- Keeps a robot's wrist cables off a fast hollow shaft that they pass through.
- Datum: the forearm hub's inner face, on the roll axis; depths count toward the elbow.
- Hub: a 26 mm bore, 13 mm deep, and three M3 threads on a 37 mm circle.
- Shaft: 28 mm bore, from 18 to 80 mm deep. A pulley on its end narrows to 27.5 mm and ends at 83.5; its screw heads end at 86.5. All turn at up to 2,400 rpm.
- Free room beyond, to 125 mm.
- Cables: four leads of 5.5 mm, a bundle 13.5 mm across, which twists ±180°.
- On the forearm side there is a 72 mm bore.
- No outside load; some grease. 600 a year.

The guide is a long thin tube between soft cables and a spinning shaft. Acetal is slippery for the leads, stands grease and turns cleanly from rod. At 600 a year turning needs no tool.

It is 25 mm outside, which clears the pulley by 1.25 mm and the shaft by 1.5 mm all round. The bore is 21 mm, so the 13.5 mm bundle can twist freely, and the wall is 2 mm.

The tube is held at one end only, so that end must keep it straight. A seat of 25.85 mm fills the hub's bore over its full 13 mm, and a collar of 46 × 3 mm takes the three M3 screws. The tube reaches 98 mm deep, 11.5 mm past the last turning screw head. Its free mouth has a 0.8 mm chamfer inside, where the leads enter. The mouth in the collar has the same 0.8 mm chamfer inside, since the leads would chafe on a sharp edge there as they twist.

The part in FreeCAD (millimetres):

```python
"""Cable guide. The origin is the brief's datum; z points to the forearm, so depths are negative."""

import math
import FreeCAD as App
import Part
from FreeCAD import Vector

CLEAR_DRILL = {3: 3.4, 4: 4.5, 5: 5.5, 6: 6.6, 8: 9, 10: 11, 12: 13.5}


def polar(radius, angle):
    return radius * math.cos(math.radians(angle)), radius * math.sin(math.radians(angle))


def ring(d, count):
    """A bolt circle that begins half a pitch past the x axis."""
    return tuple(polar(d / 2, (k + 0.5) * 360 / count) for k in range(count))


GUIDE_D, GUIDE_BORE, GUIDE_LENGTH, GUIDE_COLLAR = 26, 21, 98, (46, 3)
GUIDE_BOLTS = ring(37, 3)
GUIDE_SEAT = (GUIDE_D - 0.15, 14)
GUIDE_OUTSIDE = [(GUIDE_D / 2 - 1, -GUIDE_LENGTH), (GUIDE_D / 2 - 0.5, 0.5 - GUIDE_LENGTH), (GUIDE_D / 2 - 0.5, -GUIDE_SEAT[1] - 1), (GUIDE_SEAT[0] / 2, -GUIDE_SEAT[1]),
                 (GUIDE_SEAT[0] / 2, 0), (GUIDE_COLLAR[0] / 2, 0), (GUIDE_COLLAR[0] / 2, GUIDE_COLLAR[1])]
# The bore is chamfered at both mouths, where the leads would chafe on a sharp edge.
GUIDE_INSIDE = [(GUIDE_BORE / 2 + 0.8, GUIDE_COLLAR[1]), (GUIDE_BORE / 2, GUIDE_COLLAR[1] - 0.8),
                (GUIDE_BORE / 2, 0.8 - GUIDE_LENGTH), (GUIDE_BORE / 2 + 0.8, -GUIDE_LENGTH)]


def turned(points):
    """Revolves a profile of (radius, height) about the z axis."""
    corners = [Vector(r, 0, z) for r, z in points]
    profile = Part.Face(Part.makePolygon(corners + corners[:1]))
    return profile.revolve(Vector(0, 0, 0), Vector(0, 0, 1), 360)


guide = turned([*GUIDE_OUTSIDE, *GUIDE_INSIDE])
holes = [Part.makeCylinder(CLEAR_DRILL[3] / 2, GUIDE_COLLAR[1] + 2, Vector(x, y, -1)) for x, y in GUIDE_BOLTS]

result = guide.cut(holes)
Part.show(result)
```
